The lift screw of a dispensing head is driven by a belt from a motor that hangs behind it, and a piece is needed to tie the two together. From the screw's axis, with y rearward, the bearing block below has M4 threads at (±20, -9) and (±20, 17). Its bearing pair, 22 mm outside, ends level with the block's top and must be kept in, against up to 1100 N upward when the lift is driven onto its lower stop. A lock nut, 13 mm across flats, turns on the screw there. The motor is a 0.6 kg NEMA 23: 38.1 mm pilot, holes for M4 screws on a 47.14 mm square, nominal axis at y = 76.5, with adjustment for belt tension. The belt pulls up to 160 N, 18.5 mm above the block's top. Between screw and motor there is a gap only 62 mm wide, and a cover stands at y = -17.5. 120 a year.

One flat plate can do both jobs: keep the bearings in and carry the motor. It is 6 mm 6061-T6, laser-cut and drilled in a jig, 61 mm wide to pass the gap and 125 mm long.

Over the bearings is an 18 mm hole. It overlaps the 22 mm outer rings by 2 mm all round and leaves room for the turning lock nut. Four 4.5 mm holes match the block.

Flat on the block, the plate alone would not clamp rings that end level with it. Each bearing may be 0.12 mm under its nominal width, so the pair could have up to 0.24 mm of end play. A shim ring of 16 x 22 mm therefore lies on the upper outer ring, under the plate. Before the plate goes on, the fitter measures how far that ring lies below the block's top and picks a shim 0.05 mm thicker, so up to 0.29 mm. The plate's screws then clamp the pair. The shim's 16 mm bore clears the lock nut, which is 15 mm across its corners. New bearings need a new measurement.

The motor's pilot opening and its four screw holes are slots with 3 mm of adjustment, so the belt is tightened by sliding the motor and then clamping it.

The belt's pull bends the plate with 160 x 18.5 = 3 N m. Beside the pilot opening two strips remain, 22.4 mm wide together, with a section modulus of 134 mm³. The stress is about 22 MPa.

The screw's thrust bends it more. The front screws are 9 mm from the screw's axis and the rear ones 17 mm, so the front ones take 1100 x 17 / 26 = 720 N. Taken as a point load midway between screws 40 mm apart, this gives 720 x 40 / 4 = 7.2 N m. In front of the 18 mm hole only 7 mm of plate remain, with a section modulus of 42 mm³. The stress there can reach 171 MPa, and 6061-T6 yields at about 240 MPa, so 6 mm is enough.

CAD program (CadQuery, mm):

```python
"""Motor plate. Keeps the bearing pair in its seat and carries the NEMA 23 motor in slots, to tension the belt.

The screw's axis is at x = 0, y = -35 here, and the plate's underside, on the block, is z = 0.
It clamps the pair through a 16 x 22 shim ring on the upper outer ring, picked at fitting to stand 0.05 above the block.
"""

import cadquery as cq

CLEAR = {2.5: 2.9, 3: 3.4, 4: 4.5, 5: 5.5, 6: 6.6, 8: 9}  # ISO 273 medium
NEMA23_PILOT = 38.1
NEMA23_HOLES = 47.14
Z_AXIS = -35
Z_BLOCK_FRONT = -51
Z_SHOULDER = 18
PULLEY_TEETH = 20
BELT_PITCH = 3
BELT_TEETH = 71
Z_MOTOR_Y = Z_AXIS + (BELT_TEETH - PULLEY_TEETH) * BELT_PITCH / 2
MOTOR_PLATE_W, MOTOR_PLATE_T, MOTOR_PLATE_END, MOTOR_PLATE_SCREWS, TENSION = 60, 6, 74, (40, 26), 3

result = (
    cq.Workplane("XY", origin=(0, (Z_BLOCK_FRONT + MOTOR_PLATE_END) / 2, 0))
    .box(MOTOR_PLATE_W + 1, MOTOR_PLATE_END - Z_BLOCK_FRONT, MOTOR_PLATE_T, centered=(True, True, False))
    .edges("|Z")
    .fillet(3)
    .faces(">Z")
    .workplane(origin=(0, Z_MOTOR_Y, 0))
    .slot2D(TENSION + NEMA23_PILOT + 0.5, NEMA23_PILOT + 0.5, 90)
    .cutThruAll()
    .faces(">Z")
    .workplane(origin=(0, Z_MOTOR_Y, 0))
    .rarray(NEMA23_HOLES, NEMA23_HOLES, 2, 2)
    .slot2D(TENSION + CLEAR[4], CLEAR[4], 90)
    .cutThruAll()
    .faces(">Z")
    .workplane(origin=(0, Z_AXIS, 0))
    .hole(Z_SHOULDER)
    .faces(">Z")
    .workplane(origin=(0, Z_AXIS + 4, 0))
    .rarray(*MOTOR_PLATE_SCREWS, 2, 2)
    .hole(CLEAR[4])
)
```
